A hood over a machine's work area has an upright at each front corner, at the height of the operator's head.
- The hood's top is 340 mm above its lower edge. A 40 x 40 mm side rail, its top flush with the hood's, ends against the upright's rear face. It is joined by a connector with a 26 mm leg for an 8 mm T-slot.
- A front sheet with a screen meets the inner side face. A side sheet meets the rear face. Both are held by M6 nuts for 8 mm slots, 20 mm from the outer surfaces.
- The screen sits off-centre, so a push of 100 N on it puts up to 90 N on one upright, up to 190 mm below the rail's middle.
- The outward edge must be rounded to at least 20 mm.
- 80 a year, for left and right corners.

Everything that meets this upright wants an 8 mm slot, on two neighbouring faces, and the opposite corner must be round. Quarter-round 40 x 40 profile offers just that: two slots and a 32 mm outer radius. It is bought anodised, sawn to 340 mm and chamfered. The 32 mm radius only runs along the length, so a bare saw cut would leave square edges at head height. A 1 mm chamfer round both ends breaks them, and a plastic cap for this profile closes the lower one and covers the edges of the slots and hollows. The cap is pressed in last, because the upright slides down over the connector's leg with that end first.

Nothing is drilled or tapped. The connector and the M6 nuts grip in the slots, so the sheets can be set in height before they are tightened. With the same chamfer at both ends and two equal slots, a quarter turn makes a left corner out of a right one, and one length serves both.

The push gives up to 90 N x 190 mm = 17 N m at the rail. The side sheet lies in the plane of that push and braces the upright, so the connector does not carry it alone.

The part in OpenSCAD (millimetres):

```openscad
// Hood corner.

$fn = 192;

BAR = 40;
SLOT = 8.2;
LIP = 3;
SLOT_DEPTH = 12;
CORE = 10.25;
HALF = BAR / 2;
HEIGHT = 1730;
HOOD_Z = 1390;
HOOD_CORNER_R = 32;
END_CHAMFER = 1;

CORNER_R = 1.5;
LENGTH = HEIGHT - HOOD_Z;
eps = 0.01;

// An upright round of radius r, chamfered at both ends
module corner_round(r, angle = 360) {
    rotate_extrude(angle = angle)
        polygon([
            [0, 0], [r - END_CHAMFER, 0], [r, END_CHAMFER],
            [r, LENGTH - END_CHAMFER], [r - END_CHAMFER, LENGTH], [0, LENGTH]
        ]);
}

// Only the skin's edges are chamfered; a bought cap covers the slots and hollows at the lower end
module skin() {
    c = HALF - CORNER_R;
    hull() {
        for (p = [[-c, -c], [c, c], [-c, c]])
            translate(p) corner_round(CORNER_R);
        translate([HALF - HOOD_CORNER_R, HOOD_CORNER_R - HALF])
            rotate(-90) corner_round(HOOD_CORNER_R, 90);
    }
}

// The T-slot in the face that lies `turn` degrees round from +y.
module slot_room(turn) {
    half = [
        [SLOT / 2, HALF + 1], [SLOT / 2, HALF - LIP], [10.5, HALF - LIP],
        [10.5, 12.5], [6, HALF - SLOT_DEPTH]
    ];
    rotate(turn)
        polygon(concat(half, [for (i = [len(half) - 1:-1:0]) [-half[i][0], half[i][1]]]));
}

module rooms() {
    slot_room(0);
    slot_room(90);
    polygon([
        [-9, -16.5], [1, -13.5], [8.5, -8.5], [13.5, -1], [16.5, 9], [13, 9],
        [8.5, 4], [8.5, -3], [3, -8.5], [-4, -8.5], [-9, -13]
    ]);
    circle(d = CORE);
}

// Quarter-round 40 x 40 profile with two slots.
difference() {
    skin();
    translate([0, 0, -eps])
        linear_extrude(LENGTH + 2 * eps) rooms();
}
```
